- Carries the cross shaft of a hand lever that releases a tipping box.
- Datum: the shaft's axis. It runs crosswise, 24 mm ahead of the front edges of two upright mast plates.
- Mast plates: 8 mm thick, inner faces 52 mm apart. The bracket is held on their front edges.
- Shaft: 16 mm, turning by 19 degrees.
- Between the plates a 50 mm wide lifter sits on the shaft. It slopes up and rearward at 23 degrees at rest and 42 when pulled, passing up to 43 mm above the axis at the plates' front edges.
- The lever swings 1 mm outside the left plate's outer face, so nothing may stand out there.
- Load: a hard pull of 300 N on the lever puts about 1.6 kN on the shaft, mostly downward.
- Rain and mud; greased now and then. One per box, 1,000 a year.

Two bearings must stay in line, 52 mm apart, so I make them the legs of one U. It is 8 × 45 mm S235 flat bar, bent round a 26 mm inside radius. Its legs then stand exactly in front of the mast plates, with 52 mm of straight edge each to weld, and nothing stands out toward the lever.

The U is closed at the bottom and open at the top, because the lifter rises through that space.

Both 16.5 mm holes are drilled in one pass after bending, which lines them up and gives the shaft 0.5 mm of play for grease and dirt. They sit 20 mm below the leg ends. If one leg took the whole 1.6 kN, the pressure would be 1,600 / (16 × 8) = 12.5 MPa, so plain steel on steel will do.

The part in OpenSCAD (millimetres):

```openscad
/*
Lever bracket.

The origin lies midway between the legs and across the bar's width, level with the leg ends.
z points up, and y rearward to the mast plates. The shaft's axis is at y = -1.5, z = -20.
*/

$fn = 96;

HEAVY = 8;
FRAME_Y = -130;
BAR_W = 45;  // width of the flat bar
MAST_IN = 52;
SHAFT_Y = -154;
SHAFT_Z = 376;
SHAFT_HOLE = 16.5;
BRACKET_TOP = 396;
BRACKET_LEG = 52;

r = (MAST_IN + HEAVY) / 2;
r_out = r + HEAVY / 2;
r_in = r - HEAVY / 2;

eps = 0.01;

module shaft_hole() {
    translate([0, SHAFT_Y - FRAME_Y + BAR_W / 2, SHAFT_Z - BRACKET_TOP])
        rotate([0, 90, 0])
            cylinder(d = SHAFT_HOLE, h = 2 * (r + HEAVY), center = true);
}

// Straight sides up to y = top, closed by a half circle below the legs
module u_shape(radius, top = 0) {
    translate([0, -BRACKET_LEG]) {
        circle(r = radius);
        translate([-radius, 0])
            square([2 * radius, BRACKET_LEG + top]);
    }
}

module bracket() {
    difference() {
        rotate([90, 0, 0])
            linear_extrude(height = BAR_W, center = true)
                difference() {
                    u_shape(r_out);
                    u_shape(r_in, top = eps);
                }
        shaft_hole();
    }
}

bracket();
```
